Inside a robot's upper arm, seven lines run side by side along an open channel, under a cover. At two places they must be held down, so that movement at the joints doesn't drag the two cables along.

At each place, two bosses stand 44 mm apart, 9 mm wide, each with an M3 thread. Between them is a flat rib, 4.5 mm below the boss faces, on which the lines lie: two cables of 5 mm, four air tubes of 4 mm and one earth wire of 2.5 mm. The cables are to be gripped; the tubes, which must stay open, and the earth wire are only guided. Reckon with 20 N pushing back in the middle. The channel is at least 66 mm wide there. Fitters must be able to take the part off to change a cable. We need 1,200 a year.

The bosses already set the height, so a flat strip is enough. Screwed down, it leaves 4.5 mm over the rib. That squeezes each 5 mm cable by 0.5 mm and leaves the 4 mm tubes loose by as much, without any adjustment. The earth wire has 2 mm of play. Tubes and wire can thus still slide lengthwise; the strip only keeps them down in the channel.

It is laser-cut from 1.5 mm DC01 steel sheet, with no bend, then deburred so that its edges don't cut the jackets, and zinc plated. With round ends it measures 53 x 9 mm, the width of the bosses. Two 3.4 mm holes take the M3 screws.

At 20 N in the middle of the 44 mm span it bends by 0.07 mm, a small part of the squeeze, so the grip stays about even on both cables.

CAD program (FreeCAD, mm):

```python
"""Cable clamp. Holds the harness down in the upper arm."""

import math
import FreeCAD as App
import Part
from FreeCAD import Vector

CLEAR = {2: 2.4, 2.5: 2.9, 3: 3.4, 4: 4.5, 5: 5.5, 6: 6.6, 8: 9}
SHEET = 1.5
CLAMP_SPAN = 44
CLAMP_WIDTH = 9


def polar(r, angle):
    return Vector(r * math.cos(math.radians(angle)), r * math.sin(math.radians(angle)), 0)


def spaced(pcd, angles):
    return [polar(pcd / 2, a) for a in angles]


def slot(length, width):
    x, r = length / 2, width / 2
    a, b = Vector(-x, -r, 0), Vector(x, -r, 0)
    c, d = Vector(x, r, 0), Vector(-x, r, 0)
    return Part.Face(Part.Wire([
        Part.LineSegment(a, b).toShape(),
        Part.Arc(b, Vector(x + r, 0, 0), c).toShape(),
        Part.LineSegment(c, d).toShape(),
        Part.Arc(d, Vector(-x - r, 0, 0), a).toShape(),
    ]))


UP = Vector(0, 0, 1)


def blank(edge, *cuts):
    """A flat outline less its cut holes, given as (diameter, points)."""
    flat = edge
    for diameter, points in cuts:
        for point in points:
            circle = Part.Circle(point, UP, diameter / 2).toShape()
            flat = flat.cut(Part.Face(Part.Wire([circle])))
    return flat.Faces[0]


def cable_clamp_blank():
    return blank(slot(CLAMP_SPAN, CLAMP_WIDTH), (CLEAR[3], spaced(CLAMP_SPAN, (0, 180))))


flat = cable_clamp_blank()
thickness = SHEET

result = flat.extrude(UP * thickness)
Part.show(result)
```
